So that a drone's filler cap is not lost in the field, a flexible strap ties it to the tank's collar, and this small part anchors the strap. The collar is 131 mm in diameter and has a pilot hole for one 2.9 mm tapping screw, 8 mm above the tank's top; the screw's head is 2.4 mm high. The strap ends in an eye 17 mm wide and 7 mm across, which turns on a level M3 screw 73 mm from the collar's axis, also 8 mm up. The cap's rim passes 20 mm above the tank. The lug sees hand tugs, sun and pesticide. 300 are wanted each year.

At 300 a year a mould for a part this small is hard to repay, so I print it in PA12 powder, which is tough and needs no supports under the cross hole.

It is a fork. Two cheeks, 3.7 mm thick, stand 17.6 mm apart and leave the eye 0.3 mm of play on each side. The web between them is 1.5 mm thick at its middle and hollowed to the collar's 131 mm, so it cannot turn on its single screw. From web to eye there is 2.5 mm, just enough for the 2.4 mm screw head. The lug is 12 mm high, from 2 to 14 mm above the tank, and so stays 6 mm below the cap.

The model, in CadQuery:

```python
"""Tether lug."""

import cadquery as cq

COLLAR_D = 131
TETHER_W = 17
TETHER_EYE = (-73, 8)
CLEAR = {3: 3.4, 4: 4.5, 5: 5.5}

LUG_W, LUG_SEAT = TETHER_W + 8, -COLLAR_D / 2 - 1.5


def make_tether_lug():
    y, z = TETHER_EYE
    lug = cq.Workplane("YZ").center(y + 5, z).slot2D(10 + 12, 12).extrude(LUG_W / 2, both=True)
    slot = cq.Workplane("XY", origin=(0, y - 10, 0)).box(
        TETHER_W + 2 * 0.3, LUG_SEAT - (y - 10), 2 * z, centered=(True, False, False)
    )
    collar = cq.Workplane("XY").circle(COLLAR_D / 2).extrude(2 * z)
    pin_hole = cq.Workplane("YZ", origin=(0, y, z)).circle(CLEAR[3] / 2).extrude(LUG_W, both=True)
    screw_hole = cq.Workplane("XZ", origin=(0, y, z)).circle(3.2 / 2).extrude(-12)
    return lug.cut(slot).cut(collar).cut(pin_hole).cut(screw_hole)


result = make_tether_lug()
```
